At the rear end of a grinder's work spindle, this part keeps a keyed belt pulley against its shoulder and also covers the spindle's M64x2 thread, which is bared only when a chuck is to be fitted. From the pulley's hub face, 86 mm in diameter, the thread runs from 0.5 to 23 mm, where the spindle ends in an open taper socket with a 44.4 mm mouth that tools must enter freely; a belt cover with an 87 mm hole surrounds the place and ends at 22 mm, so a spanner can come only from the end. The spindle turns at 420 rpm beside the operator's hands. 200 a year.

The key takes the drive, so this part only presses the hub home. It is a plain ring threaded right through, which leaves the taper socket open.

At 24 mm long it covers the whole thread and stands 1 mm past the spindle's end, so knocks land on the ring and not on the thread or the socket's mouth.

The outside is 84 mm: almost the hub's full face to press on, and 1.5 mm clear of the cover's hole. A hook spanner can't get in there. Four slots, 7 mm wide and 2.5 mm deep, therefore run out through the end face for a spanner with lugs.

A 2 mm chamfer takes the edge off the end that hands may touch while it turns.

Starting from C45 tube saves boring out a solid bar. The ring is turned, bored and threaded, its slots are milled, and it is blackened.

CAD program (CadQuery, mm):

```python
"""Nose nut. M64 x 2; it holds the pulley and guards the chuck thread."""

import cadquery as cq

NOSE_NUT_L, NOSE_NUT_SLOTS = 24, dict(radius=42, count=4, size=(5, 7), along=(14, 24), start=45)

nut = (
    cq.Workplane("XY")
    .circle(NOSE_NUT_SLOTS["radius"])
    .extrude(NOSE_NUT_L)
    .faces("<Z").edges().chamfer(0.5)
    .faces(">Z").edges().chamfer(2)
    .faces(">Z").workplane(origin=(0, 0, NOSE_NUT_L)).hole(2 * 32)
)

# Radial spanner slots: (depth both ways, width)
bottom, top = NOSE_NUT_SLOTS["along"]
slots = (
    cq.Workplane("XY")
    .workplane(offset=bottom)
    .polarArray(NOSE_NUT_SLOTS["radius"], NOSE_NUT_SLOTS["start"], 360, NOSE_NUT_SLOTS["count"])
    .rect(*NOSE_NUT_SLOTS["size"])
    .extrude(top - bottom)
)

result = nut.cut(slots)
```
